Job: the outer shell and half of the magnetic poles for one phase of a 15 mm, 20-step can motor. We need 40,000 a year.

Heights run from the outside of the closed end; angles run counterclockwise from the terminals, seen from the open rim.

- The rim meets the other half at 4.8.
- An iron ring, 13.94 across and 0.5 thick, closes the rim flush. Its five poles point down at 63° and every 72°; yours must stand midway between them. A tab on it, 1.5 wide, reaches 7.4 from the axis at 180°.
- The bobbin is 13.8 across, 9.4 in bore and 3.8 high.
- Its terminal block, 6.9 wide, leaves at 0° between heights 3.5 and 4.8, with the coil ends below it.
- The magnet is 7.5 across and needs a 0.25 gap.
- A centring piece enters the closed end and needs a 10.4 opening between the poles.

The can may reach 90 °C.

The cup must carry flux, hold its shape and be cheap to weld to its twin. I draw it from 0.5 mm galvanised low-carbon steel, 15 mm across. The bobbin and ring fill 4.3 mm, which leaves exactly this thickness for the bottom.

Five claws stand at 27° and every 72°, midway between the ring's poles. They are cut from the bottom itself: each needs about 3.7 mm of flat length, and 4.9 is there. They rise to 3.6 mm and taper from 2.4 to 0.9, which keeps about 1 mm between neighbouring poles, four times the air gap. Their inner faces form the 8 mm bore.

The cup is drawn closed, and only then are the claws lanced and raised, so drawing cannot pull them out of place. A rim window, 7 wide and 1.7 deep, lets out the block with 0.4 below it for the coil ends. Opposite, a 1.56 mm notch keys the ring's tab.

CAD program (CadQuery, mm):

```python
"""Stator cup. Bottom on z = 0; the terminals leave toward +x."""

import math

import cadquery as cq

MOTOR_D = 15
CUP_H = 4.8
CUP_R = 0.5  # inside
CUP_WINDOW_W = 7
CUP_WINDOW_H = 1.7
KEY_W = 1.5  # opposite the terminals, a tab of each yoke lies in a notch of its cup's rim
KEY_NOTCH_W = KEY_W + 0.06
IRON = 0.5  # sheet of cups and yokes
STATOR_BORE = 8
OPENING_D = 10.4  # between the claws' roots
CLAWS = 5  # on each cup and yoke: 20 steps a turn
STEP_ANGLE = 360 / (4 * CLAWS)
YOKE_CLAW_ANGLE = STEP_ANGLE / 2  # the rear half is turned over, so the phases lie one step apart
CUP_CLAW_ANGLE = 2 * STEP_ANGLE - YOKE_CLAW_ANGLE
CLAW_H = 3.6
CLAW_ROOT_W = 2.4
CLAW_TIP_W = 0.9
CLAW_R = 0.4


def claw_plate(diameter, first_angle):
    """A ring of stator iron on z = 0, with five tapered claws bent up round the bore."""
    outer_r = CLAW_R + IRON
    root = STATOR_BORE / 2 + outer_r
    c45 = math.sqrt(0.5)
    bend = (
        cq.Workplane("XZ")
        .moveTo(root + IRON, 0)
        .lineTo(root, 0)
        .threePointArc((root - outer_r * c45, outer_r - outer_r * c45), (root - outer_r, outer_r))
        .lineTo(root - CLAW_R, outer_r)
        .threePointArc((root - CLAW_R * c45, outer_r - CLAW_R * c45), (root, IRON))
        .lineTo(root + IRON, IRON)
        .close()
        .extrude(CLAW_ROOT_W / 2, both=True)
    )
    blade = (
        cq.Workplane("YZ")
        .workplane(offset=STATOR_BORE / 2)
        .polyline([(-CLAW_ROOT_W / 2, outer_r), (CLAW_ROOT_W / 2, outer_r), (CLAW_TIP_W / 2, CLAW_H), (-CLAW_TIP_W / 2, CLAW_H)])
        .close()
        .extrude(IRON)
    )
    claw = bend.union(blade)
    plate = cq.Workplane("XY").circle(diameter / 2).circle(OPENING_D / 2).extrude(IRON)
    for i in range(CLAWS):
        plate = plate.union(claw.rotate((0, 0, 0), (0, 0, 1), first_angle + i * 360 / CLAWS))
    return plate


def can():
    """The outside of a stator cup."""
    return cq.Workplane("XY").circle(MOTOR_D / 2).extrude(CUP_H).faces("<Z").edges().fillet(CUP_R + IRON)


outside, bottom = can(), claw_plate(MOTOR_D - 2 * (IRON + CUP_R), CUP_CLAW_ANGLE)
window = cq.Workplane("XY").box(MOTOR_D / 4, CUP_WINDOW_W, 2 * CUP_WINDOW_H).translate((MOTOR_D / 2, 0, CUP_H))
notch = cq.Workplane("XY").box(MOTOR_D / 4, KEY_NOTCH_W, 2 * IRON).translate((-MOTOR_D / 2, 0, CUP_H))
cup = (
    outside.faces(">Z")
    .shell(-IRON)
    .faces("<Z")
    .workplane()
    .hole(OPENING_D)
    .union(bottom)
    .cut(window)  # half of the terminal window
    .cut(notch)
)

result = cup
```
